A wing servo needs a lid that closes its gear train, holds the upper output bearing and fixes the whole unit to the wing. Sizes run from mid-length, mid-thickness and the underside of the case, below which the motor sticks out by 6.6 mm.

- Lower joint: z 7.9, outline 22 × 8, corners R1. Locating posts below fill a track with R3.52 ends at x -5.6 and 6, up to z 10.2.
- Bearing 4 × 7 × 2 at x 6, underside z 12.8, 103 N radial.
- Gears: R3.44 at x 6, top z 12.65; R3.11 at x 1.5, top z 12.78; R3.03 at x -2.4, top z 10.43, to be held down.
- Pins, which must slip out: Ø0.8 at x -2.4 to z 12.2; Ø1 at x 1.5 to z 14.2.
- Case screws Ø1, heads Ø1.7, at (±10, ±3), seated at z 10.9.
- Wing screws 1.6 mm along y at x ±12.5, z 10.35, heads 2.5 mm; each takes 12.5 N along y, 15.5 N along x and 9.7 N along z.
- The horn turns above z 15.6.

The 7 mm bearing in an 8 mm body leaves 0.5 mm of wall, so this is milled aluminium, 6061-T6. The gear room's half-width of 3.55 clears the largest gear by 0.11 mm and leaves walls of 0.45 mm.

The bearing seat is 0.01 mm tight, and a relief above it keeps the roof off the inner ring. A boss comes down to z 10.45 over the shorter pin, 0.02 mm above its gears. Both pin holes have 0.01 mm of play and a lead-in, so the lid lifts off.

The corners are cut down to ledges for the screw heads. The tabs are 0.8 mm thick. Beside the slot, 12.5 N × 0.7 mm on a 1.87 mm high section, plus 15.5 N of pull, gives about 54 MPa. The slots run along z, so only friction under the heads holds the 9.7 N that way. The root is only R0.1, since a 2.5 mm head would ride 0.07 mm up one of R0.5 and couldn't seat flat. It ends at x 11.1, clear of the head's edge at 11.25 even with the screw's 0.1 mm of play in the slot. There 12.5 N × 1.4 mm on the full 4.9 mm of height, plus the pull, gives a nominal 37 MPa, less than beside the slot.

The model, in build123d:

```python
"""Top case."""

import math
from build123d import *

LENGTH = 22
WIDTH = 8
CORNER_R = 1
UPPER_JOINT = 7.9
LEDGE_Z = 10.9  # seats of the screw heads
NOSE_Z = 13.7  # step at the output end
ROOF_Z = 14.8
HEIGHT = 15.3
SCREW_X = LENGTH / 2 - CORNER_R
SCREW_Y = WIDTH / 2 - CORNER_R
OUTPUT_X = 6
LEAD_IN = 0.3  # length of the lead-in on gear room, bearing seat and pin holes
LEAD_ANGLE = 30
LEAD_WIDTH = LEAD_IN * math.tan(math.radians(LEAD_ANGLE))
RECESS_R = 1  # round each screw head
NOSE_R = 0.6
SHOULDER_R = 1.5  # blends the recess into the broad face at the motor end
MOTOR_FLANK = 20  # slant of the recess wall at the motor end
OUTPUT_FLANK = 37  # and at the output end
TOWER_R = 4.3
BOSS_R = 3.7  # top of the 45 degree cone round the shaft
EDGE = 0.5  # chamfer round the nose at the motor end
NOSE_EDGE = 0.35  # and across the one at the output end
BEVELS = [(-5.5, 0.7), (-2.5, 0.5), (0.5, 0.3), (3.6, 0.1)]  # x at which each step of the long bevel ends, and its width
BEVEL_RAMP = 0.5
SHAFT_HOLE = 4.1
TAB_SPAN = 28
TAB_HEIGHT = 4.9
TAB_THICK = 0.8
TAB_R = 1
TAB_ROOT_R = 0.1  # ends short of the wing screw's head, which seats flat on the tab
SLOT_PITCH = 25
SLOT_WIDTH = 1.8
SLOT_LENGTH = 3.7
MESHES = [(0.15, 13, 39), (0.15, 12, 40), (0.15, 13, 39), (0.15, 12, 40), (0.2, 12, 33)]  # module, pinion, wheel, from the motor on
CENTRES = [module * (pinion + wheel) / 2 for module, pinion, wheel in MESHES]
PIN_B_X = OUTPUT_X - CENTRES[4]
PIN_A_X = PIN_B_X - CENTRES[3]
FACES = [0.4, 0.4, 0.45, 1.1, 2.2]  # wheels 1 to 4 and the output gear
DECK_Z = 7.4  # sunk into the middle case, which leaves more height for the last two meshes
DECK_GAP = 0.1  # under wheel 1
WHEEL_GAP = 0.15
WHEEL_Z = [DECK_Z + DECK_GAP + WHEEL_GAP * k + sum(FACES[:k]) for k in range(5)]
PIN_A = (0.8, 7)  # diameter, length
PIN_B = (1, 9)  # carries the last mesh
PINS = [(PIN_A_X, *PIN_A), (PIN_B_X, *PIN_B)]
PIN_Z = 5.2
PIN_PLAY = 0.01  # in the gears and in the top case, which lifts off and leaves the pins standing
PIN_ROOM = 0.1  # above each pin
ROOM_R = 3.55  # half the width of the gear room
GEAR_ROOM_X = -5.6  # centre of its end over the motor
CEILING_Z = WHEEL_Z[4] + FACES[4] + WHEEL_GAP  # also the underside of the upper bearing
PIN_BOSS_D = 2  # holds gears 1 and 3 down
UPPER_BEARING = (4, 7, 2)  # MR74
RING_RELIEF = 0.1  # the roof touches the outer ring only
RELIEF_D = 6.2
SEAT_GRIP = 0.01  # N7: the outer rings are pressed in before the shaft meets them
UPPER_SEAT_D = UPPER_BEARING[1] - SEAT_GRIP
SCREW_CLEARANCE = 1.1
UP = (Align.CENTER, Align.CENTER, Align.MIN)
DOWN = (Align.CENTER, Align.CENTER, Align.MAX)
SCREWS = [(sx * SCREW_X, sy * SCREW_Y) for sx in (-1, 1) for sy in (-1, 1)]


def level(z):
    return Plane.XY.offset(z)


def stadium(x0, x1, radius):
    """A round-ended outline between two centres on the x axis."""
    with BuildSketch() as outline:
        with Locations(((x0 + x1) / 2, 0)):
            SlotCenterToCenter(x1 - x0, 2 * radius)
    return outline.sketch


def mouth(x0, x1, radius, z, way):
    """The lead-in of a round-ended room that opens at z and runs up (1) or down (-1) from there."""
    with BuildPart() as funnel:
        with BuildSketch(level(z)):
            add(stadium(x0, x1, radius + LEAD_WIDTH))
        extrude(amount=way * LEAD_IN, taper=LEAD_ANGLE)
    return funnel.part


def rounded(corners):
    """An outline through corners (x, y, radius)."""
    with BuildSketch() as outline:
        Polygon(*[(x, y) for x, y, _ in corners], align=None)
        for x, y, radius in corners:
            if radius:
                fillet(outline.vertices().sort_by_distance((x, y, 0))[0], radius)
    return outline.sketch


def recess(end, slant, blend):
    """Corners of the wall round the back screw at one end (-1 or 1), from the end face to the broad face."""
    def wall_x(y):
        return SCREW_X - (RECESS_R + (y - SCREW_Y) * math.sin(math.radians(slant))) / math.cos(math.radians(slant))

    nose_y = SCREW_Y - RECESS_R
    return [(end * LENGTH / 2, nose_y, NOSE_R), (end * wall_x(nose_y), nose_y, RECESS_R), (end * wall_x(WIDTH / 2), WIDTH / 2, blend)]


MOTOR_RECESS = recess(-1, MOTOR_FLANK, SHOULDER_R)
OUTPUT_RECESS = recess(1, OUTPUT_FLANK, 0)


def both_sides(back):
    """Closes the corners of the back half, given from -x to +x, with their mirror image."""
    return [(x, -y, r) for x, y, r in back] + back[::-1]


def bevel_stations():
    """x and width along the stepped bevel."""
    widths = [width for _, width in BEVELS] + [0]
    stations = [(-SCREW_X, widths[0])]
    for k, (x, width) in enumerate(BEVELS):
        stations += [(x, width), (x + BEVEL_RAMP, widths[k + 1])]
    return stations


tab_z = UPPER_JOINT + TAB_HEIGHT / 2
split_x = BEVELS[0][0] - 1
upper = rounded(both_sides([(split_x, WIDTH / 2, 0)] + OUTPUT_RECESS[::-1]))
# Tower round the shaft, topped by a cone
with BuildPart() as tower:
    with BuildSketch(level(NOSE_Z)):
        with Locations((OUTPUT_X, 0)):
            Circle(TOWER_R)
            Rectangle(2 * (SCREW_X - RECESS_R - OUTPUT_X), WIDTH)
        add(upper, mode=Mode.INTERSECT)
    extrude(amount=HEIGHT - NOSE_Z)
    with Locations((OUTPUT_X, 0, NOSE_Z)):
        Cone(BOSS_R + HEIGHT - NOSE_Z, BOSS_R, HEIGHT - NOSE_Z, align=UP, mode=Mode.INTERSECT)
with BuildPart() as case:
    # Motor end of the upper wall, chamfered round its nose
    with BuildSketch(level(LEDGE_Z)):
        add(rounded(both_sides(MOTOR_RECESS + [(split_x, WIDTH / 2, 0)])))
    extrude(amount=ROOF_Z - LEDGE_Z)
    chamfer(case.edges().group_by(Axis.Z)[-1].filter_by(lambda e: e.center().X < split_x - 0.1), EDGE)
    # The rest of it, with the lower nose at the output end
    with BuildSketch(level(LEDGE_Z)):
        add(upper)
    extrude(amount=NOSE_Z - LEDGE_Z)
    with BuildSketch(Plane.XZ):
        Polygon((LENGTH / 2 - NOSE_EDGE, NOSE_Z), (LENGTH / 2, NOSE_Z - NOSE_EDGE), (LENGTH / 2, NOSE_Z), align=None)
    extrude(amount=WIDTH / 2, both=True, mode=Mode.SUBTRACT)
    with Locations((split_x, 0, NOSE_Z)):
        Box(OUTPUT_X - split_x, WIDTH, ROOF_Z - NOSE_Z, align=(Align.MIN, Align.CENTER, Align.MIN))
    add(tower.part)
    # Stepped bevels along the roof
    for side in (-1, 1):
        for x, width in bevel_stations():
            with BuildSketch(Plane.YZ.offset(x)):
                out = WIDTH / 2 + 0.05
                Polygon(*[(side * y, z) for y, z in ((out - width - 0.1, ROOF_Z + 0.05), (out, ROOF_Z - width - 0.05), (out, ROOF_Z + 0.05))][::side], align=None)
        loft(ruled=True, mode=Mode.SUBTRACT)
    # Lower wall and the two mounting tabs
    with BuildSketch(level(UPPER_JOINT)):
        RectangleRounded(LENGTH, WIDTH, CORNER_R)
    extrude(amount=LEDGE_Z - UPPER_JOINT)
    with BuildSketch(level(UPPER_JOINT)) as tabs:
        Rectangle(TAB_SPAN, TAB_THICK)
        Rectangle(LENGTH, 2 * (SCREW_Y - RECESS_R - NOSE_R))
        fillet(tabs.vertices().filter_by(lambda v: abs(v.X) < LENGTH / 2 + 0.1 and abs(v.Y) < TAB_THICK), TAB_ROOT_R)
    extrude(amount=TAB_HEIGHT)
    fillet(case.edges().filter_by(Axis.Y).filter_by(lambda e: abs(e.center().X) > TAB_SPAN / 2 - 0.1), TAB_R)
    with BuildSketch(Plane.XZ):
        with Locations((0, tab_z)), GridLocations(SLOT_PITCH, 0, 2, 1):
            SlotOverall(SLOT_LENGTH, SLOT_WIDTH, rotation=90)
    extrude(amount=WIDTH / 2, both=True, mode=Mode.SUBTRACT)
    # Gear room, with the boss over pin A
    with BuildSketch(level(UPPER_JOINT)):
        add(stadium(GEAR_ROOM_X, OUTPUT_X, ROOM_R))
    extrude(amount=CEILING_Z - UPPER_JOINT, mode=Mode.SUBTRACT)
    add(mouth(GEAR_ROOM_X, OUTPUT_X, ROOM_R, UPPER_JOINT, 1), mode=Mode.SUBTRACT)
    with Locations((PIN_A_X, 0, CEILING_Z)):
        Cylinder(PIN_BOSS_D / 2, CEILING_Z - WHEEL_Z[4], align=DOWN)
    # Bearing seat, shaft hole, pin holes and screw holes
    with Locations((OUTPUT_X, 0, CEILING_Z)):
        Cone(ROOM_R, UPPER_SEAT_D / 2, LEAD_IN, align=UP, mode=Mode.SUBTRACT)
        Cylinder(UPPER_SEAT_D / 2, UPPER_BEARING[2], align=UP, mode=Mode.SUBTRACT)
        Cylinder(RELIEF_D / 2, UPPER_BEARING[2] + RING_RELIEF, align=UP, mode=Mode.SUBTRACT)
        Cylinder(SHAFT_HOLE / 2, HEIGHT, align=UP, mode=Mode.SUBTRACT)
    for (x, d, length), z in zip(PINS, (WHEEL_Z[4], CEILING_Z)):
        with Locations((x, 0, z)):
            Cylinder((d + PIN_PLAY) / 2, PIN_Z + length + PIN_ROOM - z, align=UP, mode=Mode.SUBTRACT)
            Cone((d + PIN_PLAY) / 2 + LEAD_WIDTH, (d + PIN_PLAY) / 2, LEAD_IN, align=UP, mode=Mode.SUBTRACT)
    with Locations(*[(x, y, LEDGE_Z) for x, y in SCREWS]):
        Hole(SCREW_CLEARANCE / 2, LEDGE_Z - UPPER_JOINT)

result = case.part
```
